A solid state relay that switches a furnace's heater gives off 13 W and needs a heat sink between it and the chassis plate below.

Datum: the midpoint between two M4 nuts in the plate's upper face, at x ±31 mm.

- Relay: base 45 mm wide and 58 mm long, the length running front to rear. Its two M4 screws are 47.6 mm apart along that length and reach 7 mm below the base.
- Fan: 80 mm size, blowing forward. Its front face is 49.5 mm behind the datum and its axis at x 0, 53.5 mm above the plate; the opening is 76 mm across.
- The plate extends 53 mm to the left, 46 mm to the right and 42 mm to the rear.
- The sink is screwed down from above, before the relay is fitted.
- Indoor air inside a closed base; runs of several hours.
- 150 a year.

The air comes from behind, so the fins must run front to rear, with one constant section along the whole length. That suits an extruded profile in 6063, sawn to 76 mm. The alternative is to mill twelve slots 20 mm deep into every piece.

- **Fins.** Five pairs, 2 mm thick with 4 mm gaps, give 10 x 2 x 20 x 76 mm = 0.030 m². At an assumed 20 W/m²K, 13 W warms them by about 21 K.
- **Height, 44 mm.** The fan's opening starts 15.5 mm above the plate. This height lifts the relay and the upper three pairs of fins into the stream.
- **Web, 10 mm.** The relay's screw holes go 11 mm deep, through the 5 mm table and on into the web, which leaves 3 mm of metal on each side of a 4 mm hole.
- **Foot, 74 mm.** It reaches past the 50 mm wide fins and table, so a driver comes straight down on the two foot screws.

The model, in CadQuery:

```python
"""Heat sink. A length of finned profile under the solid state relay, which sheds 13 W"""

import cadquery as cq

CLEAR = {3: 3.4, 4: 4.5, 5: 5.5, 6: 6.6}
SINK_W = 50
SINK_L = 76
SINK_H = 44
SINK_FOOT = (74, 3)
SINK_WEB, SINK_TOP, FIN_T, FIN_Z = 10, 5, 2, range(9, 34, 6)
SINK_HOLES = [(s * 31, 0) for s in (-1, 1)]
RELAY_PITCH = 47.6
RELAY_THREAD = 11


def sink_section():
    """Foot, web, five pairs of fins and the table for the relay."""
    foot, web, tip, table = SINK_FOOT[0] / 2, SINK_WEB / 2, SINK_W / 2, SINK_H - SINK_TOP
    fins = [corner for z in FIN_Z for corner in ((web, z - FIN_T / 2), (tip, z - FIN_T / 2), (tip, z + FIN_T / 2), (web, z + FIN_T / 2))]
    right = [(foot, 0), (foot, SINK_FOOT[1]), (web, SINK_FOOT[1]), *fins, (web, table), (tip, table), (tip, SINK_H)]
    return right + [(-x, z) for x, z in right[::-1]]


def round_corners(body, x, radius):
    """Round the lengthwise edges that lie at x on either side."""
    return body.edges("|Y").filter(lambda e: abs(abs(e.Center().x) - x) < 0.01).fillet(radius)


body = cq.Workplane("XZ").polyline(sink_section()).close().extrude(SINK_L / 2, both=True)

# round roots and tips
body = round_corners(body, SINK_WEB / 2, 1.5)
body = round_corners(body, SINK_W / 2, 0.8)
body = round_corners(body, SINK_FOOT[0] / 2, 0.5)

result = (
    body
    .copyWorkplane(cq.Workplane("XY", origin=(0, 0, SINK_FOOT[1])))
    .pushPoints(SINK_HOLES)
    .hole(CLEAR[4])
    .copyWorkplane(cq.Workplane("XY", origin=(0, 0, SINK_H)))
    .pushPoints([(0, s * RELAY_PITCH / 2) for s in (-1, 1)])
    .hole(4, RELAY_THREAD)
)
```
